- Upper half of the wall that guides totes along a belt conveyor; one at each end of the deck, turned half round. 200 a year.
- Origin: deck's middle, z from its underside. The tote side is a flat plane at x 294, facing the middle.
- Below it, another panel ends at z 183.7.
- A plastic cover wraps the edge. Its inside is at z 226 on top, half-width 275.7 there, sides leaning in 4° downward, corners R14. At y +175 it dips to z 208 for an aerial: 52 wide there, 62 at the top.
- Behind it, 4 from the tote side, is a rail with M3 threads at y ±83 and ±248, z 211.
- Three light-barrier lenses, 17 x 11, come flush with the tote side at y 0 and ±219, z 209.
- Skewed totes rub along it with up to 100 N.

The lenses end flush 4 in front of the rail, so the strip is a flat 4 mm plate. 5052-H32 is laser-cut and powder coated; the edges on the open face are broken, since totes and hands slide over them. The rail backs it, so the 100 N isn't carried by the strip alone.

The outline keeps 0.5 from the cover's rim, and the lower edge leaves a fine seam over the panel below. Under the aerial's dip 23 of height remains, which keeps the strip in one piece. The three windows are 17.6 x 11.6, 0.3 clear around each lens.

The four M3 screws are countersunk from the tote side. Their heads sink 1.7 into the plate, so nothing catches a tote, and the strip comes off without touching the sensors. The single dip at y +175 lands at opposite corners when the second strip is turned round, so one drawing serves both ends.

The part in FreeCAD (millimetres):

```python
"""Guide strip. The guide's inner face above the belt, with the three sensor windows; it comes off by its four screws."""

import math
import FreeCAD as App
import Part
from FreeCAD import Vector

SEAM = 0.3
DECK_H = 230
DECK_HALF_W = 280
DECK_LEAN = 4
DECK_R = 18
DECK_IN = 294
HOUSING_WALL = 4
NOTCH_R = 10
NOTCH_Y, NOTCH_TOP, NOTCH_FLOOR, NOTCH_DEEP = 175, 56, 46, 18
EYE_Y, EYE_Z, EYE_W, EYE_H = 219, 209, 17, 11
RAIL_SCREW_Y, RAIL_SCREW_Z = (-248, -83, 83, 248), 211
GUIDE_SEAM = 184                                           # above it, the guide's inner face is a strip of its own
SIDE_T = 4
CLEAR = {3: 3.4, 4: 4.5, 5: 5.5, 6: 6.6, 8: 9}
SINK = 2.24                                                # ISO 10642 head, in diameters


def tan(degrees):
    return math.tan(math.radians(degrees))


def rounded_plate(x, thickness, points):
    """A plate square to x from (y, z, corner radius) points."""
    corners = []
    for i, (y, z, r) in enumerate(points):
        corner = Vector(x, y, z)
        before, after = points[i - 1], points[(i + 1) % len(points)]
        a = (Vector(x, before[0], before[1]) - corner).normalize()
        b = (Vector(x, after[0], after[1]) - corner).normalize()
        half = a.getAngle(b) / 2
        reach = r / math.tan(half)
        middle = corner + (a + b).normalize() * (r / math.sin(half) - r)
        corners.append((corner + a * reach, middle, corner + b * reach, r))
    edges = []
    for i, (start, middle, end, r) in enumerate(corners):
        edges.append(Part.LineSegment(corners[i - 1][2], start).toShape())
        if r > 0:
            edges.append(Part.Arc(start, middle, end).toShape())
    return Part.Face(Part.Wire(edges)).extrude(Vector(thickness, 0, 0))


def drill_sunk(body, places, d, depth):
    """Countersunk clearance holes along +x."""
    head, hole = SINK * d / 2, CLEAR[d] / 2
    for place in places:
        body = body.cut(Part.makeCylinder(hole, depth, place, Vector(1, 0, 0)))
        body = body.cut(Part.makeCone(head, hole, head - hole, place, Vector(1, 0, 0)))
    return body


def deck_y(z, inset=0):
    return DECK_HALF_W - (DECK_H - z) * tan(DECK_LEAN) - inset * math.hypot(1, tan(DECK_LEAN))


def deck_outline(low, inset):
    """An end housing's outline in y and z above low, with the aerial's notch."""
    top, floor = DECK_H - inset, DECK_H - NOTCH_DEEP - inset
    slope = (NOTCH_TOP - NOTCH_FLOOR) / 2 / NOTCH_DEEP
    narrow = NOTCH_FLOOR / 2 + inset * (math.hypot(1, slope) - slope)
    wide, y = narrow + slope * NOTCH_DEEP, NOTCH_Y
    return [(-deck_y(low, inset), low, 0), (deck_y(low, inset), low, 0), (deck_y(top, inset), top, DECK_R - inset),
            (y + wide, top, NOTCH_R - inset), (y + narrow, floor, 3 + inset), (y - narrow, floor, 3 + inset), (y - wide, top, NOTCH_R - inset), (-deck_y(top, inset), top, DECK_R - inset)]


RAIL_BOLTS = [Vector(DECK_IN, y, RAIL_SCREW_Z) for y in RAIL_SCREW_Y]
EYES = [(k * EYE_Y, EYE_Z) for k in (-1, 0, 1)]

strip = rounded_plate(DECK_IN, SIDE_T, deck_outline(GUIDE_SEAM + SEAM, HOUSING_WALL + 0.5))
w, h = (EYE_W + 0.6) / 2, (EYE_H + 0.6) / 2
for y, z in EYES:
    strip = strip.cut(rounded_plate(DECK_IN, SIDE_T, [(y - w, z - h, 1), (y + w, z - h, 1), (y + w, z + h, 1), (y - w, z + h, 1)]))
strip = drill_sunk(strip, RAIL_BOLTS, 3, SIDE_T)

result = strip
Part.show(result)
```
